The mains end of an instrument's power supply needs a closing plate, 400 a year. The case behind it is a painted aluminium profile, 130 mm wide and 66 mm high. From the middle of its lower edge, M2.5 screw channels lie 60.8 mm to either side, 4.2 and 61.6 mm up.

The plate carries a snap-in IEC C14 inlet with switch and fuse, made for a 2 mm panel with a cut-out of 47.5 x 27.5 mm, centred 33 mm up. Its flange covers 51.5 x 31 mm, and its live tabs reach 13.4 mm to the right behind the plate. Users can touch the plate, so it must have an earth connection of its own that doesn't rely on painted joints; the earth lead ends in an M4 ring terminal 9 mm across. The supply stands on benches, is carried about, and is plugged in daily.

Most of this plate is set by what it joins; the open question is the earth. Paint insulates the joint to the case, so the plate gets its own 4 mm hole for a pressed-in M4 stud, flush on the outside. The stud goes in before painting, with its thread and the washer's seat masked, so that the terminal meets bare metal.

The hole lies 40 mm to the right and 16 mm up. That is clear of the inlet's flange, and it keeps the ring terminal at least 22 mm from the nearest live tab.

The blank is laser-cut from 2 mm 5052 sheet, the thickness that the inlet's snaps need, and isn't folded. It covers the full 130 x 66 mm with 3 mm corners, so no sharp corner stands out when the supply is carried. The four M2.5 holes are countersunk 1.35 mm deep, within the sheet, and leave the face smooth. The cut-out has 1 mm corners.

CAD program (FreeCAD, mm):

```python
"""Inlet plate."""

import FreeCAD as App
import Part
from FreeCAD import Vector

FRONT = Vector(0, -1, 0)
BACK = Vector(0, 1, 0)
CLEAR = {2: 2.4, 2.5: 2.9, 3: 3.4, 4: 4.5, 5: 5.5, 6: 6.6}
SUNK = 2.24  # ISO 10642: head diameter over thread diameter
SUPPLY = (130, 216, 66)
SUPPLY_END_T = 2
SUPPLY_PORTS = [(x, z) for x in (-60.8, 60.8) for z in (4.2, 61.6)]
INLET = (0, 33)
INLET_CUT = (47.5, 27.5)
PLATE_EARTH = (40, 16)


def about(size, middle=0):
    return (middle - size / 2, middle + size / 2)


def block(xs, ys, zs, r):
    """A box between those limits, its edges along y rounded by r."""
    box = Part.makeBox(xs[1] - xs[0], ys[1] - ys[0], zs[1] - zs[0], Vector(xs[0], ys[0], zs[0]))
    return box.makeFillet(r, [e for e in box.Edges if abs(e.Curve.Direction.y) > 0.5])


def drill(part, d, places, way, depth):
    """Holes in a face that looks along way."""
    return part.cut([Part.makeCylinder(d / 2, depth, Vector(*p), way * -1) for p in places])


def sink(part, d, places, way, depth):
    """Clearance holes with the countersink for an ISO 10642 head."""
    part = drill(part, CLEAR[d], places, way, depth)
    return part.cut([
        Part.makeCone(SUNK * d / 2, d / 2, (SUNK - 1) * d / 2, Vector(*p), way * -1)
        for p in places
    ])


def supply_end():
    plate = block(about(SUPPLY[0]), (-SUPPLY_END_T, 0), (0, SUPPLY[2]), 3)
    return sink(plate, 2.5, [(x, -SUPPLY_END_T, z) for x, z in SUPPLY_PORTS], FRONT, SUPPLY_END_T)


plate = supply_end()
plate = plate.cut(block(about(INLET_CUT[0], INLET[0]), (-SUPPLY_END_T, 0), about(INLET_CUT[1], INLET[1]), 1))  # IEC 60320 C14 inlet with switch
plate = drill(plate, 4, [(PLATE_EARTH[0], 0, PLATE_EARTH[1])], BACK, SUPPLY_END_T)  # flush earth stud

result = plate
Part.show(result)
```
